A towed underwater body needs a smooth front end that closes its steel tube, 73 mm outside and nominally 68.8 mm inside, with a bore that varies from pipe to pipe. Measured from the tube's end, three M3 screws come in radially 5 mm behind it, at 90, 210 and 330° from the top, anticlockwise as seen from ahead, and run on into a ballast weight. That weight has a 39.9 mm stem on the axis, from 30 mm behind the tube's end to 20 mm ahead of it, with a level M6 cross bolt 9 mm ahead. Clamps bored 73.4 mm must slide over the nose. It soaks in sea water and is stowed at up to 50 °C; 40 are needed a year.

Acetal doesn't corrode against the steel tube and turns well from rod, which suits 40 a year. The front is a hemisphere of 36.5 mm radius, flush with the tube, so the clamps slide on without a step. It stands out 39 mm, which covers the stem.

The spigot is 30 mm long and turned 0.5 mm under the measured bore, 68.3 mm in a nominal pipe. Warming by 30 K takes up 0.19 mm of that, and soaking up to 0.27 mm, which leaves it only just free. A 40 mm bore takes the stem and ends 2 mm beyond it.

The cross bolt's seats are milled 52 mm apart, which leaves 6 mm of acetal between each seat and the bore. One seat is round, for the head. The other is a hexagon that holds the nut, so one key tightens the bolt. Both lie below the surface.

CAD program (build123d, mm):

```python
"""Nose."""

from build123d import *

HULL_D = 73
HULL_WALL = 2.1  # schedule 5S
HULL_R, HULL_BORE = HULL_D / 2, HULL_D - 2 * HULL_WALL
CLEAR = {2.5: 2.7, 3: 3.4, 4: 4.5, 6: 6.6}  # clearance holes
POCKET_R = 1.3  # the nut pockets have round corners
NUT_POCKET = {4: 7.4, 6: 10.4}  # across flats
HEAD_BORE = {4: 7.5, 6: 11}
SPIGOT_PLAY = 0.5  # each spigot is turned this much under the measured bore of its pipe; 30 K of warmth takes up 0.19 of it, and soaking 0.27 at most
SPIGOT_D, SPIGOT_L, SPIGOT_LEAD = HULL_BORE - SPIGOT_PLAY, 30, 1
CAP_SCREW_X, CAP_SCREW_ROLLS = 5, (90, 210, 330)  # from the tube's ends; drawn up in turn to 0.3 N m, the three screws centre the spigot
NOSE_L = 39
NOSE_BORE, NOSE_BORE_END = 40, 22
KEEL_BOLT_X = 9
KEEL_BOLT_SEAT = 26
LEAD = 0.5  # usual lead-in chamfer
FROM_BASE = (Align.CENTER, Align.CENTER, Align.MIN)


def radial(x, roll, r):
    """A place on the round of a piece that lies along x, with its z pointing outward."""
    return Rot(roll, 0, 0) * Pos(x, 0, r)


def nut_pocket(thread):
    """A hexagon with milled corners, its flats toward x."""
    with BuildSketch(mode=Mode.PRIVATE) as pocket:
        RegularPolygon(NUT_POCKET[thread] / 2, 6, major_radius=False, rotation=30)
        fillet(pocket.vertices(), POCKET_R)
    return pocket.sketch


r, end, bore = SPIGOT_D / 2, -SPIGOT_L, NOSE_BORE / 2
with BuildPart() as nose:
    with BuildSketch():
        with BuildLine():
            Polyline((NOSE_L, 0), (NOSE_BORE_END, 0), (NOSE_BORE_END, bore), (end + LEAD, bore), (end, bore + LEAD), (end, r - SPIGOT_LEAD),
                     (end + SPIGOT_LEAD, r), (0, r), (0, HULL_R), (NOSE_L - HULL_R, HULL_R))
            CenterArc((NOSE_L - HULL_R, 0), HULL_R, 0, 90)
        make_face()
    revolve(axis=Axis.X)
    with Locations([radial(-CAP_SCREW_X, roll, 0) for roll in CAP_SCREW_ROLLS]):
        Cylinder(CLEAR[3] / 2, HULL_R, align=FROM_BASE, mode=Mode.SUBTRACT)
    with Locations(radial(KEEL_BOLT_X, -90, 0)):
        Cylinder(CLEAR[6] / 2, HULL_D, mode=Mode.SUBTRACT)
    with Locations(radial(KEEL_BOLT_X, -90, KEEL_BOLT_SEAT)):
        Cylinder(HEAD_BORE[6] / 2, HULL_R, align=FROM_BASE, mode=Mode.SUBTRACT)
    extrude(radial(KEEL_BOLT_X, 90, KEEL_BOLT_SEAT) * nut_pocket(6), amount=HULL_R, mode=Mode.SUBTRACT)

result = nose.part
```
